- Purpose: take the drive from a crawler's hull axle into the chain case of a removable track, and carry the chain pinion there.
- Datum: outer face of the case bearing; distances go inward, towards the hull.
- Bearing: 15 x 28 x 7, from 0 to 7 mm. It is this shaft's only one in the case.
- Chain pinion: bore 15 with a 5 mm keyway, from 7 to 17.6 mm; chain plane at 15.
- Hull axle: ends in a hexagon 12.9 mm across flats, from 29 to 43 mm, with a pointed tip. It must engage by itself as the track slides on, and supports the shaft's inner end.
- A fixed 22 mm bore surrounds the shaft from 25 mm inward.
- Peak torque 12.5 N·m; chain pull 628 N; 83 rpm.
- Greased; some damp when the track is off.
- Quantity: 120 a year.

One bearing and a plug-in axle have to hold this shaft. The chain pulls 11.5 mm inboard of the bearing's middle, so the hexagon, about 32 mm away, carries roughly 220 N.

The inner part is 20 mm in diameter, which leaves 1 mm all round in the 22 mm bore. It holds a socket 13 mm across flats and 14 deep. A round cone at its mouth would centre the axle but couldn't turn it: where corners meet flats, the hexagon would stop there until the track was turned by hand, and the brief wants it to engage by itself. So three 90° grooves, 4.5 mm deep, cross the mouth from corner to corner. They leave a ridge at the middle of each flat, and slopes that lead down into the corners.

The axle must match. Its designer is asked to end the hexagon in three 90° grooves too, 4 mm deep and from flat to flat, in place of a cone, so that each corner ends in a point. As the track, hung clear of the floor, slides on, the points slide down the slopes, which centre this shaft and turn it into line, by 30° at most. With friction of 0.15, each 100 N of push turns it with about 0.5 N·m; the hung track's own drag sets the push. Points and ridges stay sharp, so that on centre they can stand on each other only if they meet dead on, and the track's sway tips them off. The 22 mm bore lets the shaft sit 1 mm off centre, where the axle's corners reach out to a 16.9 mm circle; the ridges are sharp out to 18 mm. But that far off centre, and within about 8° of dead on, two neighbouring points can wedge in one groove. Then the hexagon doesn't engage by itself: whoever fits the track must draw it back a little, centre it and slide it on again. Once home, the two hexagons overlap by 8 mm. Until the axle has its grooves, it ends in a cone. That fits as well, but misses the brief: whoever fits the track must turn it by hand, until this shaft has gone 60° at most and the hexagon drops in.

The hexagon is broached before the grooves are milled. The pilot hole runs 3 mm deeper to give the broach's chips room. The wall at the corners is 2.5 mm, and peak torsion there is about 12 MPa.

From the shoulder outward the shaft is 15 mm. It ends 0.2 mm inside the bearing's face, so a washer and an M5 end screw clamp bearing and pinion against the shoulder. The keyway is 10 mm long.

303 stainless turns and broaches freely, and stands damp once passivated.

CAD program (OpenSCAD, mm):

```openscad
/* Pinion shaft. Carries the drop pinion in the case's own bearing, and takes the drive axle in a hexagon socket.
Here z runs outward from the hull's side, and the bearing's outer face, the brief's datum, is at z = 83. */

$fn = 96;
eps = 0.01;

SLIP = 0.04;  // play of a spigot or hub seat, off the shaft
SNUG = 0.01;  // off each side of the keyway, so that the key sits tight
LEAD_IN = 0.5;
PITCH = 0.8;  // of the M5 thread

AXLE_SEAT = 15;
COUPLING_AT = 40;
COUPLING_HEX = 13;
COUPLING_LONG = 14;
MOUTH_GROOVE = 4.5;  // depth of the 90 degree grooves whose slopes turn the shaft until the axle's hexagon drops in
CASE_OUT = 84;
DROP_FACE = 65.4;
KEYWAY = 3;  // DIN 6885: depth in the shaft

start = COUPLING_AT + 0.5;
end = CASE_OUT - 1.2;

// A round hole, down from z = 0 through [diameter, depth] points
module cutter(points)
    rotate_extrude()
        polygon(concat(
            [[0, eps], [points[0][0] / 2, eps]],
            [for (p = points) [p[0] / 2, -p[1]]]
        ));

function drill_point(d, depth) = [[d, depth], [0, depth + d / 2 / tan(59)]];

// A blind thread, with its core hole two pitches deeper
module tapped(size, depth) {
    core = size - PITCH;
    cutter(concat([[size, 0], [size, depth], [core, depth]], drill_point(core, depth + 2 * PITCH)));
}

module shaft_keyway(seat, size, z0, z1)
    translate([seat / 2 - KEYWAY, 0, (z0 + z1) / 2])
        rotate([0, 90, 0])
            linear_extrude(size)
                hull()
                    for (s = [-1, 1])
                        translate([s * (z1 - z0 - size) / 2, 0])
                            circle(size / 2 - SNUG);

module hexagon(across, z0, z1)
    translate([0, 0, z0])
        cylinder(d = across / cos(30), h = z1 - z0, $fn = 6);

module blank(r, seat_r)
    rotate_extrude()
        polygon([
            [0, start],
            [r - LEAD_IN, start],
            [r, start + LEAD_IN],
            [r, DROP_FACE - LEAD_IN],
            [r - LEAD_IN, DROP_FACE],
            [seat_r, DROP_FACE],
            [seat_r, end - LEAD_IN],
            [seat_r - LEAD_IN, end],
            [0, end]
        ]);

module mouth_groove()
    rotate([90, 0, 90])
        linear_extrude(22, center = true)
            polygon([
                [-MOUTH_GROOVE - 1, start - 1],
                [MOUTH_GROOVE + 1, start - 1],
                [0, start + MOUTH_GROOVE]
            ]);

difference() {
    blank(10, (AXLE_SEAT - SLIP / 2) / 2);

    // The cone leads the broach in, and the grooves then take it away
    translate([0, 0, start])
        rotate([180, 0, 180 / $fn])
            cutter(concat(
                [[15.2, 0], [COUPLING_HEX, (15.2 - COUPLING_HEX) / 2]],
                drill_point(COUPLING_HEX, COUPLING_LONG + 3)
            ));
    hexagon(COUPLING_HEX, start - eps, start + COUPLING_LONG);
    for (angle = [0, 60, 120])  // from corner to corner of the socket
        rotate([0, 0, angle])
            mouth_groove();

    shaft_keyway(AXLE_SEAT, 5, DROP_FACE + 0.2, DROP_FACE + 10.2);
    translate([0, 0, end])
        tapped(5, 12);
}
```
